Please design the lengthwise member that carries an inner row of slat supports in a plate-cutting table.

Measure from the middle of the table module. Two cross members, 70 mm high, face each other at ±1,228 mm; their tops are 340 mm above the floor. Two legs of 60 mm square tube stand under the member at ±750 mm and end 270 mm above the floor. Slotted channels 30 mm wide, which hold the slats, sit along its top at the 340 mm level.

With plate 200 mm thick all over the table, this row takes 15 kN per metre. Sparks and slag fall on it daily. The frame is a permanent assembly, and 400 of these are needed a year.

Between leg tops and slat channels there are 70 mm, and 15 kN/m has to cross the 1.5 m between the legs. Counting nothing from the cross members, the midspan moment is 15 × (1.5² / 8 − 0.48² / 2) = 2.5 kN·m.

Square tube of 70 × 70 × 4 mm has a section modulus of about 21 cm³, so it sees some 120 MPa, about half the yield of S235. A square tube also gives the 30 mm channel a flat seat with room for a weld on each side, and covers the 60 mm leg below.

It is sawn square to 2,456 mm, the distance between the cross members, and welded in. There are no holes or end preparations: every neighbour is welded to a plain face.

The model, in FreeCAD:

```python
"""Table stringer."""

import FreeCAD as App
import Part
from FreeCAD import Vector

TABLE_L = 2600
TABLE_TUBE = 70
TABLE_WALL = 4


def pad(width, height, thickness, radius, z=0):
    """A rectangle about the z axis, with round corners, extruded along z."""
    block = Part.makeBox(width, height, thickness, Vector(-width / 2, -height / 2, z))
    corners = [
        e for e in block.Edges
        if abs(e.Vertexes[0].Z - e.Vertexes[1].Z) > thickness / 2
    ]
    return block.makeFillet(radius, corners)


def box_tube(width, height, wall, length, z=0):
    """EN 10219 hollow section along z."""
    outside = pad(width, height, length, 2 * wall, z)
    inside = pad(width - 2 * wall, height - 2 * wall, length, wall, z)
    return outside.cut(inside)


def make_table_stringer():
    """Carries the slat channels from cross member to cross member, on two legs: 120 MPa under plate 200 thick.

    Drawn along z, the table's lengthwise direction, about its own middle, which lies 305 above the floor.
    """
    length = TABLE_L - 4 - 2 * TABLE_TUBE
    return box_tube(TABLE_TUBE, TABLE_TUBE, TABLE_WALL, length, -length / 2)


result = make_table_stringer()
Part.show(result)
```
